Design the side rail of a robot's roller deck; the same rail serves front and rear. Datum: the deck's middle, x along the rail, y outward, z from the floor.

- Seven fixed axles end at y = 355 (at the front with a 1.5 mm shim), z = 583, at 107.95 mm pitch about x = 0, with M8 threads in their ends. Chains link the rollers, so the pitch must hold.
- Four M8 threads in the frame at z = 512, y = 392, x = ±217 and ±283.
- Crate guides stand on top at z = 632, with M4 screws at y = 371, x = ±150, ±195, ±240, ±285 and ±312.
- Three cross tubes, 40 × 20, are welded to the inner side, tops at 540.
- At the front, a screen's case 228 mm wide comes in to y = 367 at z = 631.
- At both ends a hood lifts off past the rail. From y = 364 outward its rim reaches in to x = ±346.5, and the rim's lugs near y = 405 reach in to x = ±324.5.

Any one roller may carry the whole 300 kg crate, so 1,470 N at each end. 300 a year.

The rail has three jobs at three heights: a foot on the frame, a wall for the axles and a ledge for the guides. One channel folded from 4 mm S235, open outward, gives all three, and every screw is reached from outside or above.

The web is 724 mm long and 120 high. Its axle holes are 8.2 mm for M8, closer than usual, because they set the chains' centres. The foot is 48 mm deep with 9 mm holes, drilled once the deck is welded. The ledge is 25 mm deep and tapped M4.

The ledge is cut away over the middle 260 mm for the screen's case. Even there the web and foot carry the whole crate on the middle roller: 184 N m / 10,600 mm³ = 17 MPa.

Foot and ledge stop short of the web's ends, at x = ±300 and ±342.

The model, in CadQuery:

```python
"""Roller rail."""

import cadquery as cq

POST_X = 250
HEAD_PITCH = 66
HEAD_SCREW_Y = 392
RAIL_Z = 512
CHAIN_PITCH = 12.7
TEETH = 15
LOOP_LINKS = 32
ROLLERS = 7
ROLLER_Z = 583
ROLLER_PITCH = (LOOP_LINKS - TEETH) / 2 * CHAIN_PITCH
ROLLER_X = [(k - ROLLERS // 2) * ROLLER_PITCH for k in range(ROLLERS)]
RAIL_Y, RAIL_T, RAIL_HALF, RAIL_TOP, RAIL_LIP = 355, 4, 362, 632, 25
RAIL_FOOT, RAIL_FOOT_HALF, RAIL_LIP_HALF = 48, 300, 342  # the hood's rim passes foot and lip
SCREEN_NOTCH_HALF = 130
GUIDE_SCREW_Y, GUIDE_SCREW_X, GUIDE_END_SCREW_X = 371, (-240, -195, -150, 150, 195, 240), (285, 312)
CLEAR = {3: 3.4, 4: 4.5, 5: 5.5, 6: 6.6, 8: 9, 10: 11}
SIDES = (1, -1)


def guide_screws():
    return [*GUIDE_SCREW_X, *[s * x for s in SIDES for x in GUIDE_END_SCREW_X]]


def rail_screws():
    return [i * POST_X + j * HEAD_PITCH / 2 for i in SIDES for j in SIDES]


# a folded sheet, bent to the inside radius RAIL_T
bend = 2 * RAIL_T
rail = (
    cq.Workplane("YZ")
    .moveTo(RAIL_Y + RAIL_LIP, RAIL_TOP)
    .lineTo(RAIL_Y + bend, RAIL_TOP)
    .tangentArcPoint((RAIL_Y, RAIL_TOP - bend), relative=False)
    .lineTo(RAIL_Y, RAIL_Z + bend)
    .tangentArcPoint((RAIL_Y + bend, RAIL_Z), relative=False)
    .lineTo(RAIL_Y + RAIL_FOOT, RAIL_Z)
    .lineTo(RAIL_Y + RAIL_FOOT, RAIL_Z + RAIL_T)
    .lineTo(RAIL_Y + bend, RAIL_Z + RAIL_T)
    .tangentArcPoint((RAIL_Y + RAIL_T, RAIL_Z + bend), relative=False)
    .lineTo(RAIL_Y + RAIL_T, RAIL_TOP - bend)
    .tangentArcPoint((RAIL_Y + bend, RAIL_TOP - RAIL_T), relative=False)
    .lineTo(RAIL_Y + RAIL_LIP, RAIL_TOP - RAIL_T)
    .close()
    .extrude(RAIL_HALF, both=True)
)

for x, z, half in (
    (-RAIL_HALF, RAIL_Z, RAIL_HALF - RAIL_FOOT_HALF),
    (RAIL_HALF, RAIL_Z, RAIL_HALF - RAIL_FOOT_HALF),
    (-RAIL_HALF, RAIL_TOP, RAIL_HALF - RAIL_LIP_HALF),
    (RAIL_HALF, RAIL_TOP, RAIL_HALF - RAIL_LIP_HALF),
    (0, RAIL_TOP, SCREEN_NOTCH_HALF),
):
    rail = rail.cut(cq.Workplane("XY", origin=(x, RAIL_Y, z)).box(2 * half, 2 * RAIL_FOOT, 5 * RAIL_T))

roller_holes = (
    cq.Workplane("XZ", origin=(0, RAIL_Y, 0))
    .pushPoints([(x, ROLLER_Z) for x in ROLLER_X])
    .circle(8.2 / 2)  # close, for the chains' centres
    .extrude(-RAIL_T)
)
head_holes = (
    cq.Workplane("XY", origin=(0, 0, RAIL_Z))
    .pushPoints([(x, HEAD_SCREW_Y) for x in rail_screws()])
    .circle(CLEAR[8] / 2)
    .extrude(RAIL_T)
)
guide_holes = (
    cq.Workplane("XY", origin=(0, 0, RAIL_TOP))
    .pushPoints([(x, GUIDE_SCREW_Y) for x in guide_screws()])
    .circle(4 / 2)
    .extrude(-RAIL_T)
)

result = rail.cut(roller_holes).cut(head_holes).cut(guide_holes)
```
